A leaf spring pack on our small truck rocks about a pivot at its middle. The saddle joins pack and pivot. Zero is the pivot's axis, which runs across the truck.

Below: the pack, 8 mm wide, with its top face 5 mm under the axis and flat for 11 mm each way. Two M3 screws come up through it at 7 mm before and behind the axis. They reach 9.6 mm above the pack in front springs and 6.6 mm in rear ones.

At the pivot: a fixed metal bush, 5 mm outside, between cheeks 8.8 mm apart.

Above: the front brackets leave 7.7 mm over the axis, where the saddle rocks 11° each way; the rear ones leave 8.2 mm, at 17°.

The pack pushes up with 19 N at rest and up to 190 N on hard landings. Grit and damp are normal. One design for front and rear, 120 a year.

A plain block does this: 22 mm long to cover the pack's flat, 8 mm wide like the leaves, and 10 mm high. The width leaves 0.8 mm of play between the cheeks.

PETG is strong enough. The worst 190 N spreads over 5 x 8 mm of bush, less than 5 MPa. It is printed lying on its side, so the pivot hole comes out round and the load stays within the layers.

The pivot hole is 5.25 mm, to turn freely on the bush. The two screw holes are 2.5 mm and go right through, which gives the longer front screws their full 9.6 mm of thread. About 3 mm of plastic remains between them and the pivot.

The upper edges at both ends are chamfered by 1.2 mm. At 17° the highest corner then rises to 7.65 mm, under the rear bracket's 8.2.

The part in build123d (millimetres):

```python
"""Spring saddle."""

from build123d import *

PILOT = 2.5
LEAF_W = 8
LEAF_FLAT = 11
LEAF_BOLT = 7
SADDLE_HALF = 5
BUSH_D = 5
X, Y, Z = Vector(1, 0, 0), Vector(0, 1, 0), Vector(0, 0, 1)
CUT = Mode.SUBTRACT
ACROSS = {"X": (Plane.YZ, X), "Y": (Plane.XZ, Y), "Z": (Plane.XY, Z)}


def pad(sketch, axis, start, end, mode=Mode.ADD):
    plane, way = ACROSS[axis]
    extrude(Pos(way * start) * plane.location * sketch, amount=end - start, dir=way, mode=mode)


def discs(d, *centres):
    with BuildSketch() as shape:
        with Locations(*(centres or [(0, 0)])):
            Circle(d / 2)
    return shape.sketch


def holes(d, axis, start, end, *centres):
    pad(discs(d, *centres), axis, start, end, CUT)


with BuildPart() as saddle:
    Box(2 * LEAF_FLAT, LEAF_W, 2 * SADDLE_HALF)
    chamfer(saddle.edges().filter_by(Axis.Y).group_by(Axis.Z)[-1], 1.2)
    holes(BUSH_D + 0.25, "Y", -LEAF_W, LEAF_W)
    holes(PILOT, "Z", -SADDLE_HALF, SADDLE_HALF, (LEAF_BOLT, 0), (-LEAF_BOLT, 0))

result = saddle.part
```
